On the back of the wrist, a flat box shares air between five digits. This is its rear half, which takes the supply and feeds the thumb. Datum: centre of the joint with the front half, x across the wrist, z away from the joint; sizes in mm.

- Front half: outline 56 × 11 with corners of 3, inside depth 8.8, wall 2.2. Its tongue stands 1 proud, 1.1 inside the outline, and is 1.1 thick. The joint must be airtight for good.
- Supply hose: soft PVC, 6 outside and 4 bore, at x = 14, leaving along z. It is never taken off and may pull with 50 N.
- Thumb hose: the same size, at x = −4, pushed on by hand.
- Air: up to 1.1 bar in use, to be sized for 1.2 bar, or suction of 0.56 bar.
- Room: 13 thick, and 25 from the joint.
- Need: 30,000 a year.

I make this half a moulded ABS cup with 2.2 mm walls, since ABS takes solvent well. The rim has a step 1.1 mm deep that receives the front half's tongue with 0.1 mm of room, so the halves locate themselves before welding. I weld them with thickened ABS solvent cement, in an unbroken bead round the step and a thin coat on the rim's end. An ultrasonic weld can't be relied on to seal this joint: its faces are flat, with no ridge to melt first, and the tongue stops 0.1 mm short of the step's floor. The cement fills that room and needs no ridge. The halves are held together while it sets, and take no pressure until it is dry.

The large faces span 17.6 mm across both cups. The weakest place is the joint at mid-span, where this half's rim is 1 mm thick. At 0.12 MPa it sees 0.25 × 0.12 × (17.6 / 1)² = 9 MPa even if the tongue carries nothing, which ABS bears. The cement is weaker than solid ABS, but it ties rim and tongue into one wall of about 2.1 mm, so the bond sees only 0.25 × 0.12 × (17.6 / 2.1)² = 2 MPa, which it bears once it is dry.

The supply hose never comes off, so it gets a sleeve instead of a barb. The sleeve is 9 mm outside and 10 mm deep, and the hose is solvent-welded into it. Over about 9 mm of bond, 50 N make 0.3 MPa. The passage stays near the hose's full 4 mm bore.

The thumb's hose is pushed onto a barb 4.8 mm across and 7 mm long. Both ports leave the same way, so one slide forms their bores, and the mould parts through their middles.

CAD program (FreeCAD, mm):

```python
"""Manifold rear."""

import math

import FreeCAD as App
import Part
from FreeCAD import Vector

BARB_D, BARB_STEM, BARB_L, AIR_D = 4.8, 4.2, 7, 2.4  # for hose of 4 bore
HOSE_D = 6
HOSE_BORE = 4
MANIFOLD_W, MANIFOLD_HALF, MANIFOLD_T, MANIFOLD_WALL, MANIFOLD_ROUND = 56, 11, 11, 2.2, 3
HOSE_PORT, THUMB_PORT = 14, -4
SLEEVE_D, HOSE_GRIP = 9, 10  # the supply hose is solvent-welded into a sleeve


def barb(y):
    """Half outline (radius, y) of a hose barb, from its root at y to its tip."""
    tip = BARB_STEM / 2 - 0.2
    outline = [(BARB_STEM / 2, 0), (BARB_STEM / 2, BARB_L - 3.4), (BARB_D / 2, BARB_L - 3.1), (tip, BARB_L)]
    return [(r, y + s) for r, s in outline]


def spun(points, x):
    """A half outline (radius, length) turned about Z, then moved to x."""
    outline = [(0, points[0][1]), *points, (0, points[-1][1])]
    corners = [Vector(r, 0, z) for r, z in outline]
    face = Part.Face(Part.makePolygon(corners + corners[:1]))
    return face.revolve(Vector(0, 0, 0), Vector(0, 0, 1), 360).translated(Vector(x, 0, 0))


def manifold_port(x):
    bore = AIR_D - 0.3
    return spun([(bore / 2, MANIFOLD_HALF - MANIFOLD_WALL - 0.1), (bore / 2 + 0.08, MANIFOLD_HALF + BARB_L + 0.1)], x)


def hose_sleeve_bore(x):
    mouth = MANIFOLD_HALF + HOSE_GRIP
    return spun([
        (HOSE_BORE / 2 - 0.1, MANIFOLD_HALF - MANIFOLD_WALL - 0.1),
        (HOSE_BORE / 2, MANIFOLD_HALF),
        (HOSE_D / 2 + 0.02, MANIFOLD_HALF),
        (HOSE_D / 2 + 0.11, mouth - 1),
        (HOSE_D / 2 + 0.45, mouth + 0.1),
    ], x)


def rim(inset=0, z=0):
    """The manifold's rounded outline at height z, moved in by inset."""
    r = MANIFOLD_ROUND - inset
    x = MANIFOLD_W / 2 - MANIFOLD_ROUND
    y = MANIFOLD_T / 2 - MANIFOLD_ROUND
    up = Vector(0, 0, 1)
    return Part.Wire([
        Part.makeLine(Vector(x + r, -y, z), Vector(x + r, y, z)),
        Part.makeCircle(r, Vector(x, y, z), up, 0, 90),
        Part.makeLine(Vector(x, y + r, z), Vector(-x, y + r, z)),
        Part.makeCircle(r, Vector(-x, y, z), up, 90, 180),
        Part.makeLine(Vector(-x - r, y, z), Vector(-x - r, -y, z)),
        Part.makeCircle(r, Vector(-x, -y, z), up, 180, 270),
        Part.makeLine(Vector(-x, -y - r, z), Vector(x, -y - r, z)),
        Part.makeCircle(r, Vector(x, -y, z), up, 270, 360),
    ])


def tapered(inset, height):
    """The rim's outline drawn up to height with 1 degree of draft."""
    draft = height * math.tan(math.radians(1))
    return Part.makeLoft([rim(inset), rim(inset + draft, height)], True, True)


ports = [THUMB_PORT]

half = tapered(0, MANIFOLD_HALF)
top_edges = [e for e in half.Edges if e.BoundBox.ZMin > MANIFOLD_HALF - 0.01]
half = half.makeFillet(1.5, top_edges)

# draft on the end face
end = [(-6, MANIFOLD_HALF - 0.1), (0, MANIFOLD_HALF), (6, MANIFOLD_HALF - 0.1), (6, 2 * MANIFOLD_HALF), (-6, 2 * MANIFOLD_HALF)]
corners = [Vector(-MANIFOLD_W, y, z) for y, z in end]
half = half.cut(Part.Face(Part.makePolygon(corners + corners[:1])).extrude(Vector(2 * MANIFOLD_W, 0, 0)))

half = half.cut(tapered(MANIFOLD_WALL, MANIFOLD_HALF - MANIFOLD_WALL))
half = half.cut(Part.Face(rim(1)).extrude(Vector(0, 0, 1.1)))  # the 0.1 of room round the tongue is filled with solvent cement

for x in ports:
    outline = barb(MANIFOLD_HALF)
    half = half.fuse(spun([(outline[0][0], MANIFOLD_HALF - 1), *outline[1:]], x))
    half = half.cut(manifold_port(x))

half = half.fuse(spun([
    (SLEEVE_D / 2, MANIFOLD_HALF - 1.5),
    (SLEEVE_D / 2, MANIFOLD_HALF + HOSE_GRIP - 0.3),
    (SLEEVE_D / 2 - 0.3, MANIFOLD_HALF + HOSE_GRIP),
], HOSE_PORT))
half = half.cut(hose_sleeve_bore(HOSE_PORT))

result = half.removeSplitter()
Part.show(result)
```
